Behind the two mast posts of a rail trolley sits a computer housing; this is its back, which carries the boards. Take the centre as datum, X across and Y up. The posts' slots take M5 screws at X ±112.5, between Y −50 and 22. A cover, 376 × 88 mm, is held by M3 screws at (±184, ±40) and (±62, ±40), and its seam faces the rain. Boards stand on M2.5 posts at X −160.5 and −102.5 with Y −27.5 and 21.5; at (56, −26), (104, −26) and (80, 26); and at (−10, −32), (26, −32) and (−10, −4). Cables with their plugs on come through 22 mm holes at X 165, 0 and −36, all at Y 24.

The boards weigh 125 g together. Three trays a year.

The load is trivial; what counts is many holes in the right places and a dry seam. Laser-cut sheet gives the first and one bend the second.

I use 1.52 mm aluminium, 380 × 100 mm. The top edge is bent over by 18 mm as a roof. It passes above the cover with about 4.5 mm to spare, so rain drips off in front of the seam and doesn't run into it.

Four 5.5 mm holes, at Y −30 and 10, take the M5 screws to the posts. Eighteen holes of 4.2 mm take self-clinching parts: eight M3 nuts for the cover and ten standoffs for the boards. One hole size serves both, and nothing has to be held from behind once the tray is on the posts. The 22 mm holes pass bare network and USB plugs. White powder coat protects the sheet and keeps it cooler in the sun.

The model, in CadQuery:

```python
"""Head tray. Carries the boards; its top edge is bent over as a roof for the cover's seam."""

import cadquery as cq

SHEET = 1.52
SHEET_BEND = 2
CLEAR = {3: 3.4, 4: 4.5, 5: 5.5, 6: 6.6, 8: 9}
MEMBER_Y = 112.5
HOUSING_L = 380
HOUSING_H = 100
ROOF = 18
HOUSING_SCREWS = [(x * MEMBER_Y, y) for x in (-1, 1) for y in (-30, 10)]
COVER_L = 376
COVER_H = 88
COVER_PILLAR = 8
COVER_MIDDLE = 62
COVER_SCREWS = [(s * x, y * (COVER_H - COVER_PILLAR) / 2) for x in ((COVER_L - COVER_PILLAR) / 2, COVER_MIDDLE) for s in (-1, 1) for y in (-1, 1)]
GROMMET_HOLE, GROMMET_Y, GROMMET_XS = 22, 24, (165, 0, -36)  # the holes pass RJ45 and USB plugs; the grommets are slit and go on after
STANDOFF_D = 4.2
COMPUTER_AT = (-121.5, -3)
COMPUTER_HOLES = [(x, y) for x in (-39, 19) for y in (-24.5, 24.5)]
SWITCH_AT = (80, 0)
SWITCH_HOLES = [(-24, -26), (24, -26), (0, 26)]
CONVERTER_AT = (8, -18)
CONVERTER_HOLES = [(-18, -14), (18, -14), (-18, 14)]

STANDOFFS = [(at[0] + x, at[1] + y) for at, holes in ((COMPUTER_AT, COMPUTER_HOLES), (SWITCH_AT, SWITCH_HOLES), (CONVERTER_AT, CONVERTER_HOLES))
             for x, y in holes]

edge = HOUSING_H / 2
bend = SHEET_BEND + SHEET
tray = (
    cq.Workplane("YZ")
    .moveTo(-edge, 0)
    .lineTo(edge - bend, 0)
    .tangentArcPoint((edge, bend), relative=False)
    .lineTo(edge, ROOF)
    .lineTo(edge - SHEET, ROOF)
    .lineTo(edge - SHEET, bend)
    .tangentArcPoint((edge - bend, SHEET), relative=False)
    .lineTo(-edge, SHEET)
    .close()
    .extrude(HOUSING_L / 2, both=True)
)
for places, hole in ((HOUSING_SCREWS, CLEAR[5]), (COVER_SCREWS + STANDOFFS, STANDOFF_D), ([(x, GROMMET_Y) for x in GROMMET_XS], GROMMET_HOLE)):
    tray = tray.cut(cq.Workplane("XY").pushPoints(places).circle(hole / 2).extrude(SHEET))

result = tray
```
